A lidar turns end over end at 30 rpm in front of its drive, and this part links the drive's spindle to the plate that the lidar stands on. Distances run along the scan axis from the lidar's centre. The spindle ends at 80 mm: 24 mm across, with four M3 threads on a 16 mm circle and a bore for a 2.4 mm lead. The plate's mating face is parallel to the axis, 38 mm from it; two M4 screws meet it at 74 mm, ±11 mm from the middle, and a 3 mm dowel at 79 mm. The lidar's cable outlet reaches to 60 mm, and the fixed seal housing starts at 84.5 mm. At 3 g the lidar and plate pull 20 N at the centre. The lidar looks back past this part at a case 87 mm away, which reaches at least 37 mm from the axis all round. 1,000 a year.

The room between cable outlet and seal housing allows a block from 63 to 84 mm, with 3 mm and 0.5 mm of clearance. It is 36 mm wide and hides 32 degrees of the lidar's view, all within what the case hides anyway.

A 24 mm recess, 4 mm deep, centres it on the spindle. The 20 N at 80 mm tips the joint with 1.6 N m, which puts up to about 45 N on the worst M3 screw as the head turns. Their heads lie on a 3 mm floor inside a 31 mm bore, where a driver reaches them from the front. The lead comes through a 9 mm hole in that floor and runs out along a 14 mm wide channel.

The side face has two M4 threads 10 mm deep and a 3.05 mm dowel hole. The dowel sets the plate's position; its angle is held by the screws alone and is calibrated after fitting. Milling from 6061 bar on three sides gives all these faces square to each other.

CAD program (CadQuery, mm):

```python
"""Lidar neck."""

import math
import cadquery as cq


def tan(degrees):
    return math.tan(math.radians(degrees))


CLEAR = {2: 2.4, 2.5: 2.9, 3: 3.4, 4: 4.5, 6: 6.6}  # clearance drills
PITCH = {2: 0.4, 2.5: 0.45, 3: 0.5, 4: 0.7, 6: 1}
LEAD_IN = 0.4
NECK_FACE = 63
NECK_BACK = 84
NECK_D = 36
SPINDLE_FACE = 80
LIDAR_BASE = 38
CRADLE_SCREWS = [(74, 11), (74, -11)]
CRADLE_DOWEL = (79, 0)
NECK_FLOOR = 77
NECK_HOLE = 9


def level(z):
    return cq.Workplane("XY", origin=(0, 0, z))


def pilot_depth(d, depth):
    return depth + 3 * PITCH[d]


def blind(d, depth, seat):
    """Drilled holes that end in the drill's point."""
    z, y = seat
    return (
        cq.Workplane("XY", origin=(LIDAR_BASE, y, z))
        .polyline([(0.5, 0), (0.5, d / 2), (-depth, d / 2), (-depth - d / 2 / tan(59), 0)])
        .close()
        .revolve(360, (0, 0), (1, 0))
    )


def tapped(d, depth, seat):
    z, y = seat
    thread = cq.Workplane("YZ", origin=(LIDAR_BASE - depth, y, z)).circle(d / 2).extrude(depth + 0.5)
    return blind(d - PITCH[d], pilot_depth(d, depth), seat).union(thread)


neck = (
    level(NECK_FACE)
    .moveTo(0, -NECK_D / 2)
    .lineTo(LIDAR_BASE, -NECK_D / 2)
    .lineTo(LIDAR_BASE, NECK_D / 2)
    .lineTo(0, NECK_D / 2)
    .threePointArc((-NECK_D / 2, 0), (0, -NECK_D / 2))
    .close()
    .extrude(NECK_BACK - NECK_FACE)
)
neck = neck.cut(level(NECK_FACE).circle(31 / 2).extrude(NECK_FLOOR - NECK_FACE))

# cable way
cable_way = level(NECK_FACE).center(35 / 2, 0).rect(35, 14).extrude(10).edges("|Z").fillet(3.5)
neck = neck.cut(cable_way)

neck = neck.cut(level(NECK_FLOOR).circle(NECK_HOLE / 2).extrude(SPINDLE_FACE - NECK_FLOOR))
spindle_seat = (
    cq.Workplane("XZ")
    .polyline([
        (0, SPINDLE_FACE),
        (12, SPINDLE_FACE),
        (12, NECK_BACK - LEAD_IN),
        (12 + LEAD_IN, NECK_BACK),
        (0, NECK_BACK),
    ])
    .close()
    .revolve(360, (0, 0), (0, 1))
)
neck = neck.cut(spindle_seat)
neck = neck.cut(
    level(NECK_FLOOR)
    .polarArray(8, 45, 360, 4)
    .circle(CLEAR[3] / 2)
    .extrude(SPINDLE_FACE - NECK_FLOOR)
)

for seat in CRADLE_SCREWS:
    neck = neck.cut(tapped(4, 10, seat))
neck = neck.cut(blind(3.05, 6, CRADLE_DOWEL))

result = neck
```
